Two glowing radiator grilles are wanted in the chest of a toy robot, side by side, with their centres 23.6 mm apart; that makes 120,000 a year. Each fills a window that measures 20.2 × 16.2 mm seen from straight ahead, with 1.6 mm corners. The wall is 1.6 mm thick and leans back 19°. It bends away about 1 mm above the window and 1.6 mm below it. The piece goes in from behind, and posts on an inner frame then press on its back near the left and right edges. A 3 mm LED shines from behind, 6 mm off the centre toward the outside. The grille must not be pushed out or splinter when a child drops the toy.

Light and drops together point to polycarbonate: it is clear, takes a red tint and doesn't splinter as acrylic can. A polished mould gives the surface.

The body is 20 × 16 mm, which leaves 0.1 mm all round, and it follows the wall's 19° lean so that it stands an even 0.2 mm proud. A flange behind the wall stops it from being pulled out. The wall bends away just above and below the window, so the flange is only 13 mm high and overhangs at the sides, 0.65 mm each. Between the two grilles that still leaves 2.3 mm from flange to flange.

Seven upright ribs, 1.1 mm wide at 2.2 mm pitch, make it read as a grille. Nothing on the piece is handed, so one mould serves both sides, although the LED sits off centre.

The model, in build123d:

```python
"""Grille."""

import math
from build123d import *

def polar(centre, radius, degrees):
    return centre[0] + radius * math.cos(math.radians(degrees)), centre[1] + radius * math.sin(math.radians(degrees))


def heading(a, b):
    return math.degrees(math.atan2(b[1] - a[1], b[0] - a[0]))


WALL = 1.6
DRAFT = 1
CHEST_REAR = 47.5
BONNET_SIDE = ((13.8, 132), (12.4, 142.6), (18.8, 161.4), (CHEST_REAR, 171.3))
GRILLE = (20, 16)
GRILLE_AT = (11.8, 152.3)


def outline(*points):
    """A closed sketch; a third number rounds that corner."""
    with BuildSketch() as sketch:
        Polygon(*(p[:2] for p in points), align=None)
        for p in points:
            if len(p) > 2:
                fillet(sketch.vertices().sort_by_distance((*p[:2], 0))[0], p[2])
    return sketch.face()


def rect(u0, u1, v0, v1, r=0):
    return outline(*((u, v, r) if r else (u, v) for u, v in ((u0, v0), (u1, v0), (u1, v1), (u0, v1))))


def centred(at, wide, high, r=0):
    return rect(at[0] - wide / 2, at[0] + wide / 2, at[1] - high / 2, at[1] + high / 2, r)


def moved(line, du, dv=0):
    return [(u + du, v + dv) for u, v in line]


def prisms(axis, start, end, sketches, draft=DRAFT):
    """Sketches drawn out along an axis, narrowing from start to end. Across x they are (y, z), across y (x, z)."""
    plane, sign = {"x": (Plane.YZ, 1), "y": (Plane.XZ, -1), "z": (Plane.XY, 1)}[axis]
    base, way, solids = plane.offset(sign * start), plane.z_dir * sign * (end - start), []
    for sketch in sketches:
        solid = Solid.extrude(base * sketch, way)
        walls = [f for f in solid.faces() if abs(f.normal_at().dot(way)) < 1e-3]
        solids.append(solid.draft(walls, Plane(base.origin, z_dir=way), draft) if draft else solid)
    return solids


def pad(axis, start, end, *sketches, draft=DRAFT, within=None, at=None, mode=Mode.ADD):
    """A drafted extrusion; within is a body that trims it, at a place to put it."""
    solids = prisms(axis, start, end, sketches, draft)
    if within:
        solids = [part for solid in solids for part in (solid & within).solids()]
    add([at * solid for solid in solids] if at else solids, mode=mode)


def slab(sketch, axis="x", reach=80):
    """A side view, drawn out right across the piece."""
    return prisms(axis, -reach, reach, [sketch], 0)[0]


def layer(face, front, back):
    """What lies between two depths under a front that is given from the side."""
    return slab(outline(*moved(face, front), *moved(face, back)[::-1]))


GRILLE_FACE = BONNET_SIDE[1:3]
centre = GRILLE_AT
size = GRILLE
corner = 1.5
face = GRILLE_FACE
ribs = [centred((2.2 * k, GRILLE_AT[1]), 1.1, 11.6) for k in range(-3, 4)]

face, middle = [polar(face[0], -8, heading(*face)), polar(face[1], 8, heading(*face))], (0, centre[1])
inner = WALL / math.sin(math.radians(heading(*face)))
with BuildPart() as part:
    pad("y", 30, 0, centred(middle, *size, corner), draft=0, within=layer(face, -0.2, inner + 0.1))
    pad("y", 30, 0, centred(middle, size[0] + 1.3, size[1] - 3, 1), draft=0, within=layer(face, inner + 0.02, inner + 1.1))
    pad("y", 30, 0, *ribs, draft=0, within=layer(face, -0.6, 0))

result = part.part
```
